- Holds the lower end of the pivot pin of an air cylinder that swings a press head.
- Datum: the pin's axis, which is vertical. A steel plate's rear face lies 38 mm in front of it; the lug projects from that face.
- Pin: 7.94 mm diameter. Its upper end is held by another piece.
- The cylinder's eye is 16 mm wide and sits directly above the lug.
- The cylinder lies parallel to the steel plate. Its round end cap, 30 mm across, starts 12 mm from the pin's axis and hangs lower than the eye.
- A cover's inner face is 31.5 mm behind the pin.
- Load: up to 393 N either way along the cylinder, reversing at every swing; count the whole of it on the lug.
- Dry, indoors, 150 a year.

This is a short cantilever loaded in its own plane, so a flat tongue is enough: 5 mm S235, laser cut, welded on edge to the plate and coated with the frame.

The end cap decides the width. It starts 12 mm from the pin and reaches below the eye, into the lug's level. A tongue 20 mm wide stops 10 mm from the axis and clears it by 2 mm.

At the weld the moment is 393 x 38 = 14.9 N m. The section modulus is 5 x 20² / 6 = 333 mm³, so the stress is 45 MPa, low enough for a reversing load beside a weld.

The hole is reamed to 8 H7 and masked from the powder, because slack there would knock at each reversal. There are 6 mm of metal beside the hole and 7 mm behind it. The two free corners are rounded to 6 mm.

The model, in OpenSCAD:

```openscad
// Cylinder lug.

$fn = 96;

PLATE_T = 5;
BEAM_Y = 112;
BEAM_BACK = BEAM_Y + PLATE_T;
SWING_Y = 155;

reach = SWING_Y - BEAM_BACK;
hole = 8;
width = 20;
top = 11;
corner_r = 6;
eps = 0.01;

module outline() {
    hull() {
        translate([-width / 2, -reach])
            square([width, reach]);
        for (x = [-1, 1])
            translate([x * (width / 2 - corner_r), top - corner_r])
                circle(r = corner_r);
    }
}

difference() {
    linear_extrude(PLATE_T)
        outline();
    translate([0, 0, -eps])
        cylinder(d = hole, h = PLATE_T + 2 * eps);
}
```
